A folding drone's right front rotor (0.69 N thrust, 9 mN·m) hangs on this arm, which swings 117° about a vertical hinge at x = y = 0, with x outboard, y forward and the rotor axis at (83.6, 5.3). At the hinge the body offers a spigot 8.7 mm across and 2 mm high on a seat at z = 1, a post from above, 4.4 mm across at its tip and 4.6 mm in the ring's journal, an O-ring pressing at z = 11.2, and inboard a spring nose of 1.5 mm radius, reaching to 4.7 mm from the axis, that must click at both ends with up to 12 N. The arm also holds two 4 × 3 mm bushes between z = 3.25 and 13.75, an 8.5 × 16 mm motor 8.55 mm inboard of the rotor from z = −1.2, four wires, a 9 mm leg tenon 6.2 mm outboard with the leg's screw 12.2 mm outboard, a gear cap screwed 15.6 mm inboard and an underside cover screwed at x = 20 and 47.8, with a lamp dome under the rotor whose 17.8 mm flange the arm holds down at z = 2.1; 100,000 a year.

Thrust puts 0.69 × 84 = 58 N·mm on the hinge, little for a plastic beam, so holding the drive in line and hiding the wires decide the shape. ABS is moulded as a channel open below, 11.5 mm wide and 10.2 mm high with 1.1 mm walls. Zigzag ribs resist twisting. All features open up or down, so a two-plate mould makes it.

The hinge ring turns on spigot and post. Two notches 0.6 mm deep take the spring, and two gates let the wires through. Behind the notches' lower part only about 0.7 mm of wall remains, the place to watch in a crash.

At the pod, a 6.2 mm tower holds both bushes in line. Four crush ribs grip the motor, up to 0.09 mm tight, and slots between them bare it to the air. The leg's socket is braced to the tower, so it takes landing loads in bending.

The part in FreeCAD (millimetres):

```python
"""Right front arm. It is worked out as the left one, whose y runs aft, and mirrored at the end."""

import math
import FreeCAD as App
import Part
from FreeCAD import Vector

WALL = 1.1
DRAFT, BOSS_DRAFT = 1.0, 0.6
PLAY = 0.2
COVE = WALL / 2
PILOT_D = 1.1
POST_D = 3.4
MIDDLE = 5
LONG = 6
FRONT = dict(open=-31, fold=117, length=83.6, offset=-5.3, width=11.5, top=11.2, root_z=1.0, screws=(20.0, 47.8))
ARM_Z, ARM_DRAFT, ARM_EDGE = 1.0, 1.5, 0.7
KNEE_X = 9.0  # where the front arm turns in to its ring
RING_BORE = 8.9
RING_WALL = 1.9
JOURNAL_D = 4.8
LEAD_IN = 0.4
INLET_W = 3.6
OUTLET_W = 2.4
GATE_H = 3.5
FRONT["inlet"] = -42
FRONT["spigot"] = 2.0  # the height of the ring's spigot
RIB_PITCH, RIB_Z = 10.0, 3.9  # the zigzag in the channel
MOTOR_WIRE, POD_LAMP_WIRE, WIRE_GRIP, WIRE_LANES = 1.0, 0.6, 0.1, (3.85, 3.0)  # over the insulation, how far a stepped rib presses into it, and where the wires lie
NOTCH_R, NOTCH_DEPTH = 1.5, 0.6
POD_R, POD_TOP_R, POD_TOP = 10.3, 9.95, 13.6
LUG_X, LUG_D, LUG_Z, LUG_SEAT_Z = 12.2, 5.2, (-3.0, 8.0), -1.7
DOME_R = 7.9
LEG_TOP = (6.2, POD_R, 5.0)
TENON_PLAN, TENON_DRAFT, TENON_PLAY = [(LEG_TOP[0], 3.9), (8.0, 3.9), (9.1, 1.3)], 1.7, 0.05  # the leg's root in the pod, half of it
MODULE = 0.3
GEAR_TEETH = 48
PINION_TEETH = 9
MOTOR_X = -MODULE * (GEAR_TEETH + PINION_TEETH) / 2
MOTOR_D = 8.5
WELL_R = 5.4
SOCKET_Z, TOWER_Z, TOWER_D = 5.0, 3.4, 6.2
CRUSH_RIB, CRUSH_LAND = 1.4, 2.9  # four ribs of this width grip the motor in its socket
AIR_SLOTS = [(45, 2.4, 7.2, POD_TOP + 1), (143, 2.0, 5.6, 8.4)]  # between the ribs they bare the can: angle, width, reach, top
BUSH, BUSH_PROUD = (2.0, 4.0, 3.0), 0.15  # bore, outside, length
BUSH_Z = (POD_TOP + BUSH_PROUD - BUSH[2], TOWER_Z - BUSH_PROUD)
PRESS, TIGHT = 0.06, 0.09
CAP_SCREW_X, CAP_TAIL_Z, CAP_TAIL_HALF = -15.6, FRONT["top"], 2.1  # the motor is pressed up against a collar of the cap


def tan(degrees):
    return math.tan(math.radians(degrees))


def polar(radius, degrees, centre=(0, 0)):
    return centre[0] + radius * math.cos(math.radians(degrees)), centre[1] + radius * math.sin(math.radians(degrees))


def box_plan(x0, x1, y0, y1):
    return [(x0, y0), (x1, y0), (x1, y1), (x0, y1)]


def outline(points, r=0.0, inset=0.0, z=0.0):
    """A level wire through corners (x, y) or (x, y, radius), drawn in by inset."""
    if sum(a[0] * b[1] - a[1] * b[0] for a, b in zip(points, [*points[1:], points[0]])) < 0:
        points = points[::-1]
    corners = []
    for k, p in enumerate(points):
        before, here, after = (Vector(q[0], q[1], z) for q in (points[k - 1], p, points[(k + 1) % len(points)]))
        u, v = (here - before).normalize(), (after - here).normalize()
        turn = math.atan2(u.cross(v).z, u.dot(v))
        inward = Vector(-u.y - v.y, u.x + v.x, 0).normalize()
        here = here + inward * (inset / math.cos(turn / 2))
        radius = p[2] if len(p) > 2 else r
        if radius:
            radius = max(radius - math.copysign(1, turn) * inset, 0.2)
            reach, rise = radius * math.tan(abs(turn) / 2), radius * (1 / math.cos(turn / 2) - 1)
            corners.append((here - u * reach, here + inward * math.copysign(rise, turn), here + v * reach))
        else:
            corners.append((here,))
    edges = []
    for corner, following in zip(corners, [*corners[1:], corners[0]]):
        if len(corner) > 1:
            edges.append(Part.Arc(*corner).toShape())
        edges.append(Part.LineSegment(corner[-1], following[0]).toShape())
    return Part.Wire(edges)


def drafted(points, z0, z1, r=0.0, inset=0.0, draft=DRAFT):
    """The outline at z0, drawn to z1 and narrowing on the way."""
    return Part.makeLoft([outline(points, r, inset, z0), outline(points, r, inset + abs(z1 - z0) * tan(draft), z1)], True, True)


def peg(at, d, z0, z1, draft=DRAFT):
    """A round boss or core pin, d across at z0 and narrowing toward z1."""
    high = abs(z1 - z0)
    radii = [d / 2, d / 2 - high * tan(draft)]
    if z1 < z0:
        radii.reverse()
    return Part.makeCone(radii[0], radii[1], high, Vector(at[0], at[1], min(z0, z1)))


def turned(profile, at=(0, 0)):
    """A solid of revolution about an upright axis, from (radius, z) corners."""
    points = [Vector(at[0] + r, at[1], z) for r, z in profile]
    return Part.Face(Part.makePolygon([*points, points[0]])).revolve(Vector(at[0], at[1], 0), Vector(0, 0, 1), 360)


def boss(at, d, tip, root):
    """A boss or counterbore that is d across at its tip and widens toward its root."""
    return peg(at, d, tip, root, -BOSS_DRAFT)


def pilot(at, mouth, tip):
    """The pilot hole for a screw whose point reaches tip, with a lead-in."""
    way, lean = math.copysign(1, tip - mouth), abs(tip - mouth) / 2 * tan(DRAFT)
    return turned([(0, mouth - way), (0.75, mouth - way), (0.75, mouth), (PILOT_D / 2 + lean, mouth + way * 0.3), (PILOT_D / 2 - lean, tip + way * 0.6), (0, tip + way * 0.6)], at)


def rib(a, b, z0, z1, thick=WALL):
    """A wall from a to b, that thick at its free edge z1."""
    a, b = Vector(a[0], a[1], 0), Vector(b[0], b[1], 0)
    along = (b - a).normalize()
    side = Vector(-along.y, along.x, 0) * (thick / 2)
    return drafted([(p.x, p.y) for p in (a - side, b - side, b + side, a + side)], z1, z0, draft=-BOSS_DRAFT)


def clipped(features, skin):
    """Bosses and ribs, ended inside the wall that they stand on."""
    return [solid for feature in features for solid in feature.common(skin).Solids]


def is_inside_corner(part, edge, middle, angle):
    """Whether two faces meet in a hollow at the edge, by more than that angle."""
    faces = part.ancestorsOfType(edge, Part.Face)
    if len(faces) != 2:
        return False
    a, b = (face.normalAt(*face.Surface.parameter(middle)) for face in faces)
    # beside a hollow edge, this point is in the material; beside an outer edge it is in the air
    return a.getAngle(b) > math.radians(angle) and part.isInside(middle + (a - b) * 0.02, 1e-6, False)


def corners_at(part, z, x0, x1):
    """The inside corners from x0 to x1 that lie on the floor or roof at that height, or end on it."""
    corners = []
    for edge in part.Edges:
        if any(abs(end.Z - z) < 0.01 for end in edge.Vertexes):
            middle = edge.valueAt(edge.getParameterByLength(edge.Length / 2))
            if x0 <= middle.x <= x1 and is_inside_corner(part, edge, middle, 35):
                corners.append(edge)
    return corners


def above(solid, point, normal):
    """What lies on the side of the plane that its normal points to."""
    box = Part.makeBox(600, 600, 300, Vector(-300, -300, -300))
    return solid.cut(box.transformed(App.Placement(point, App.Rotation(Vector(0, 0, 1), normal)).toMatrix()))


def pod_at(arm, x=0.0):
    return arm["length"] + x, arm["offset"]


def beam_plan(arm):
    near, far = arm["offset"] - arm["width"] / 2, arm["offset"] + arm["width"] / 2
    return [(0, far), (-3.4, -4.0), (KNEE_X, near, 3), (arm["length"], near), (arm["length"], far)]


def cap_tail_plan():
    """The tongue that the pod's cap is screwed down by."""
    half, end = CAP_TAIL_HALF, CAP_SCREW_X - 2
    return [(MOTOR_X - 2, half), (end, half, half - 0.3), (end, -half, half - 0.3), (MOTOR_X - 2, -half)]


def cap_pocket(arm):
    return drafted(cap_tail_plan(), CAP_TAIL_Z, POD_TOP + 1, inset=-PLAY, draft=-DRAFT).translated(Vector(*pod_at(arm), 0))


def grip_x(arm):
    """The cross rib that grips the wires."""
    return arm["screws"][1] - 1.5 * RIB_PITCH


def channel_ribs(arm):
    """A zigzag against twisting, the rib that grips the wires on the cover, and a web that ties the motor's socket to the walls."""
    y, half, root = arm["offset"], (arm["width"] - WALL) / 2, arm["top"] - WALL / 2
    nodes = [(grip_x(arm) + k * RIB_PITCH, y + half * (-1) ** k) for k in range(-1, 4)]
    ribs = [rib(a, b, root, RIB_Z) for a, b in zip(nodes, nodes[1:])]
    across = lambda x, low, thick: rib((x, y - POD_R), (x, y + POD_R), POD_TOP, low, thick)
    channel, pod = arm_room(arm, WALL * 0.7)
    floor, step = ARM_Z + WALL - WIRE_GRIP, WIRE_LANES[0] - MOTOR_WIRE / 2 - 0.05
    grip = [across(grip_x(arm), floor + MOTOR_WIRE, WALL), rib((grip_x(arm), y - step), (grip_x(arm), y + step), floor + MOTOR_WIRE + 0.1, floor + POD_LAMP_WIRE, WALL - 0.1)]
    return clipped([*ribs, *grip, across(arm["length"] + MOTOR_X - 0.4, SOCKET_Z, 4.6)], channel.fuse(pod).removeSplitter())


def ring(arm):
    return peg((0, 0), arm["width"], arm["root_z"], arm["top"], BOSS_DRAFT)


def arm_room(arm, inset=WALL):
    """The channel and the pod, both open below."""
    channel = drafted(beam_plan(arm), ARM_Z - 1, arm["top"] - inset, inset=inset - tan(ARM_DRAFT), draft=ARM_DRAFT)
    pod = turned([(0, ARM_Z - 1), (POD_R - inset, ARM_Z - 1), (POD_TOP_R - inset, POD_TOP - inset), (0, POD_TOP - inset)], pod_at(arm))
    return channel, pod


def gate_top(arm):
    return arm["root_z"] + arm["spigot"] + GATE_H


def outlet_angle(arm):
    """It points straight inboard half way through the fold."""
    return 180 - arm["open"] - arm["fold"] / 2


def wire_gates(arm):
    """The wires' ways into the ring and out of it, both open below; the outlet is flared."""
    r, half = arm["width"] / 2, OUTLET_W / 2
    outlet = [(2, -half), (r - 0.6, -half), (r + 0.4, -half - 0.9), (r + 0.4, half + 0.9), (r - 0.6, half), (2, half)]
    return [drafted(plan, gate_top(arm), 0, draft=-DRAFT).rotated(Vector(0, 0, 0), Vector(0, 0, 1), angle)
            for angle, plan in ((arm["inlet"], box_plan(2, r + 0.4, -INLET_W / 2, INLET_W / 2)), (outlet_angle(arm), outlet))]


def ring_bore(arm):
    """Wide for the spigot and the wires, narrower behind the notches, and then the journal with its lead-in."""
    low, step, top, wide, journal = arm["root_z"] - 1, gate_top(arm) + 0.1, arm["top"], RING_BORE / 2, JOURNAL_D / 2
    narrow = min(arm["width"] / 2 - RING_WALL, wide - 0.2)
    return turned([(0, low), (wide + 0.03, low), (wide - 0.1, step), (narrow, step + 0.5), (narrow - 0.07, top - 1.3), (journal, top - 1.3), (journal, top - LEAD_IN), (journal + LEAD_IN + 0.1, top + 0.1), (0, top + 0.1)])


def detent_notch(arm, swing):
    """It flares at the top, where the spring's nose is led in."""
    low, top = arm["root_z"] - 0.1, arm["top"]
    r = NOTCH_R + (top - 0.6 - low) * tan(BOSS_DRAFT)
    return turned([(0, low), (NOTCH_R, low), (r, top - 0.6), (r + 0.6, top + 0.1), (0, top + 0.1)], polar(arm["width"] / 2 - NOTCH_DEPTH + NOTCH_R, 180 - arm["open"] - swing))


def leg_tenon(top, play=0.0):
    plan = [*((x, -y) for x, y in TENON_PLAN), *TENON_PLAN[::-1]]
    return drafted(plan, 0, top, r=0.6, inset=-play, draft=TENON_DRAFT)


def motor_seat(at):
    """A drafted bore with crush ribs. They have a lead-in below, and grip the motor on two short straight lands, the lower a little less."""
    grip, low = (MOTOR_D - TIGHT) / 2, SOCKET_Z - 0.2
    ribs = [rib(polar(6, a, at), polar(6, a + 180, at), POD_TOP + 1, low - 1, CRUSH_RIB) for a in (0, 90)]
    lands = [(grip + 0.35, low), (grip + 0.025, low + 0.8), (grip + 0.025, low + 0.8 + CRUSH_LAND), (grip, POD_TOP - CRUSH_LAND), (grip, POD_TOP)]
    bore = peg(at, MOTOR_D + 0.1, POD_TOP, low, -BOSS_DRAFT).cut(ribs)
    return turned([(0, low), *lands, (0, POD_TOP)], at).fuse(bore.Solids).removeSplitter()


def air_slots(at):
    """Two pairs: one open to the cap's vents, where the spoked gear stirs the air, and one to the vents under the arm."""
    return [drafted(box_plan(3, reach, -wide / 2, wide / 2), top, SOCKET_Z - 0.3, draft=-BOSS_DRAFT).rotated(Vector(0, 0, 0), Vector(0, 0, 1), side * angle).translated(Vector(*at, 0))
            for angle, wide, reach, top in AIR_SLOTS for side in (1, -1)]


def make_arm(arm):
    top, pod, motor = arm["top"], pod_at(arm), pod_at(arm, MOTOR_X)
    lean = (top - ARM_EDGE - ARM_Z) * tan(ARM_DRAFT)
    cover_seat = ARM_Z + 1.6
    channel, pod_room = arm_room(arm)
    body = Part.makeLoft([outline(beam_plan(arm), inset=drawn, z=z) for z, drawn in ((ARM_Z, 0), (top - ARM_EDGE, lean), (top, lean + ARM_EDGE))], True, True)
    body = body.fuse([ring(arm), turned([(0, ARM_Z), (POD_R, ARM_Z), (POD_TOP_R, POD_TOP), (0, POD_TOP)], pod)]).removeSplitter()
    # the motor's socket rises out of a front arm
    body = body.fuse(peg(motor, 2 * WELL_R, top - ARM_EDGE - 0.1, POD_TOP)).removeSplitter()
    lug = above(drafted(lug_plan(), ARM_Z, LUG_Z[1] + 2, draft=3), Vector(LUG_X, 0, LUG_Z[1]), Vector(-0.6, 0, -1))
    body = body.fuse(lug.translated(Vector(*pod, 0))).removeSplitter()
    body = body.cut([*channel.cut(peg((0, 0), arm["width"] + 0.1, -1, top, -DRAFT)).Solids, pod_room, ring_bore(arm)]).removeSplitter()
    # the ring: gates for the wires, and a detent notch for each end of the swing
    body = body.cut([*wire_gates(arm), *(detent_notch(arm, swing) for swing in (0, arm["fold"]))]).removeSplitter()
    body = body.fuse([*channel_ribs(arm), *(boss((x, arm["offset"]), POST_D, cover_seat + WALL, top - WALL / 2) for x in arm["screws"])]).removeSplitter()  # ribs, and posts for the cover
    body = body.makeFillet(COVE, corners_at(body, top - WALL, 0, motor[0]))
    # the gearbox: shaft tower, motor socket and the cap's spigot
    deck = POD_TOP - WALL / 2
    screw, screw_end = pod_at(arm, CAP_SCREW_X), CAP_TAIL_Z - MIDDLE - 0.3
    body = body.fuse([peg(pod, TOWER_D, TOWER_Z, deck, -DRAFT), rib(pod, motor, deck, SOCKET_Z + 0.3, 4.6), boss(motor, MOTOR_D + 2, SOCKET_Z, deck)]).removeSplitter()
    body = body.fuse([boss(screw, POST_D, screw_end, CAP_TAIL_Z - 0.1), rib(screw, motor, CAP_TAIL_Z - 0.1, screw_end + 0.2, 2.6)]).removeSplitter()
    body = body.cut(cap_pocket(arm)).removeSplitter()
    # the socket of the leg's tenon, braced on the tower
    (inner, half), low = TENON_PLAN[0], ARM_Z + WALL + 0.05
    block = drafted(box_plan(inner - WALL, POD_R, -half - WALL, half + WALL), low, deck, r=1, draft=-BOSS_DRAFT).translated(Vector(*pod, 0))
    body = body.fuse([*clipped([block], arm_room(arm, WALL * 0.7)[1]), rib(pod_at(arm, 2.6), pod_at(arm, inner - 0.5), deck, SOCKET_Z)]).removeSplitter()
    body = body.cut(leg_tenon(POD_TOP - WALL, TENON_PLAY).translated(Vector(*pod, 0))).removeSplitter()
    centre = Vector(*pod, POD_TOP)
    spigot = Part.makeCylinder(POD_TOP_R - WALL, 0.8, centre)
    spigot = spigot.cut([Part.makeCylinder(POD_TOP_R - 2 * WALL, 0.8, centre), Part.makeCylinder(WELL_R + 0.3, 0.8, Vector(*motor, POD_TOP))])
    body = body.fuse(spigot.Solids).removeSplitter()
    seat, through, upper, lower = (BUSH[1] - PRESS) / 2, BUSH[1] / 2 - 0.5, BUSH_Z[0], BUSH_Z[1] + BUSH[2]
    body = body.cut(turned([(0, TOWER_Z - 1), (seat + 0.3, TOWER_Z - 1), (seat + 0.3, TOWER_Z), (seat, TOWER_Z + 0.3), (seat, lower), (through + 0.05, lower), (through, upper),
                            (seat, upper), (seat, POD_TOP - 0.3), (seat + 0.3, POD_TOP), (0, POD_TOP)], pod)).removeSplitter()
    body = body.cut([*motor_seat(motor).Solids, *air_slots(motor)]).removeSplitter()
    body = body.makeFillet(COVE, corners_at(body, POD_TOP - WALL, motor[0], pod[0] + POD_R))
    # ribs that hold the dome down, and the pilots of all screws
    body = body.fuse([rib(polar(DOME_R, a, pod), polar(POD_TOP_R - 0.45, a, pod), deck, ARM_Z + WALL + 0.05) for a in (-100, 100)]).removeSplitter()
    return body.cut([*(pilot((x, arm["offset"]), cover_seat + WALL, cover_seat + MIDDLE) for x in arm["screws"]),
                     pilot(pod_at(arm, LUG_X), ARM_Z, LUG_SEAT_Z + LONG), pilot(screw, CAP_TAIL_Z, CAP_TAIL_Z + WALL - MIDDLE)]).removeSplitter()


def lug_plan():
    r = LUG_D / 2
    return [(POD_R - 1.6, -r), (LUG_X + r, -r, r - 0.1), (LUG_X + r, r, r - 0.1), (POD_R - 1.6, r)]


result = make_arm(FRONT).mirror(Vector(0, 0, 0), Vector(0, 1, 0))
Part.show(result)
```
